Sixty covers a year are needed to keep grit and rust out of the idler axle's slot on a track that runs inside steel gas pipes, where a spark could light a mixture of gas and air. The slot is 12.1 mm wide and 18.1 mm long in a flat side plate, centred on the cover's axis, and the axle's end stays 0.2 mm below the plate's face; two M4 threads lie 19 mm either side of the axis, square to the slot. A pocket for the belt's tension screw begins 32 mm ahead of the axis and must stay open to a key, and the cover may scrape along the pipe wall.

The cover carries no working load, but it may scrape along the wall, so it should be plain and have no edge that catches. A disc turned from phosphor bronze bar does this in one clamping, with the two screw holes drilled afterwards. In aluminium 6061 a cover would weigh 35 g instead of 114, but aluminium that scrapes on rusty steel can throw sparks hot enough to light gas, so it isn't safe in these pipes. Phosphor bronze is low-sparking, and is left bare.

Its diameter is 54 mm. That covers the slot, which reaches 9 mm from the axis, and leaves 5 mm to the tension screw's pocket, so the belt can be tightened with the cover on. The M4 heads reach 23.5 mm from the axis and still lie within the top face, which is 49 mm across inside a 2.5 mm chamfer.

At 6 mm thick, the disc takes the heads flush and keeps 3.8 mm of metal under their cones. The back is flat, because the axle's end lies below the plate.

The model, in OpenSCAD:

```openscad
// Hub cover, of phosphor bronze: aluminium could throw sparks where it scrapes along the pipe wall.

$fn = 96;

CLEAR = 4.5;  // M4
SUNK_HEAD = 2.24;  // ISO 10642, times the thread
HUB_SCREW = 19;

radius = 27;
thickness = 6;
chamfer = 2.5;
eps = 0.01;

// Countersunk hole from z = 0 down
module countersink(size, depth) {
    head = SUNK_HEAD * size / 2;
    r = CLEAR / 2;
    rotate_extrude()
        polygon([
            [0, eps],
            [head + eps, eps],
            [r, r - head],
            [r, -depth - eps],
            [0, -depth - eps]
        ]);
}

difference() {
    rotate_extrude()
        polygon([
            [0, 0],
            [radius, 0],
            [radius, thickness - chamfer],
            [radius - chamfer, thickness],
            [0, thickness]
        ]);

    for (x = [-HUB_SCREW, HUB_SCREW])
        translate([x, 0, thickness])
            countersink(4, thickness);
}
```
